When the user takes the cutting head off an oil-fed glass cutter, the valve stem behind it is free to slide back into the oil tank. This piece catches it.

- It sits in an aluminium handle, in a 6.8 H7 bore that runs 6 mm back from a step. Behind that the bore narrows to 6.7 mm.
- The stem's tail is 4 mm square, with its corners on a 5.4 mm circle. It is flush with the step at rest and moves back 1.5 mm in use, which must stay free.
- The stem must be caught before it has moved 2 mm.
- Oil must flow past even while the tail rests on the piece.
- It must hold against a 60 N push by hand, with no access for fastening from outside.
- 20,000 are needed a year.

A plain ring does this, held by its own press fit. It is turned from brass rod, which cuts cleanly and stands the oil.

The 4.5 mm bore lies between the tail's two sizes. The corners, on 5.4 mm, land on the ring with 0.45 mm of overlap. The flats, 4 mm apart, leave a 0.25 mm gap on each side for oil.

The outside is 6.83 mm, so it is nominally 0.03 mm tight. I estimate 140 N of grip at the loosest fit, to be tested by pushing samples out. At 3 mm long, with its front face set 1.7 mm behind the step, it ends 1.3 mm before the seat does. Both ends have the same small lead-in, so it can go in either way round.

The model, in CadQuery:

```python
"""Stop bush."""

import cadquery as cq

BUSH_SEAT_D = 6.8
BUSH_D, BUSH_BORE, BUSH_L, BUSH_CHAMFER, BUSH_LEAD = BUSH_SEAT_D + 0.03, 4.5, 3, 0.15, 0.3

r, bore = BUSH_D / 2, BUSH_BORE / 2
result = (
    cq.Workplane("XY")
    .polyline([(0, bore), (0, r - BUSH_CHAMFER), (BUSH_LEAD, r), (BUSH_L - BUSH_LEAD, r),
               (BUSH_L, r - BUSH_CHAMFER), (BUSH_L, bore)])
    .close()
    .revolve(360, (0, 0, 0), (1, 0, 0))
)
```
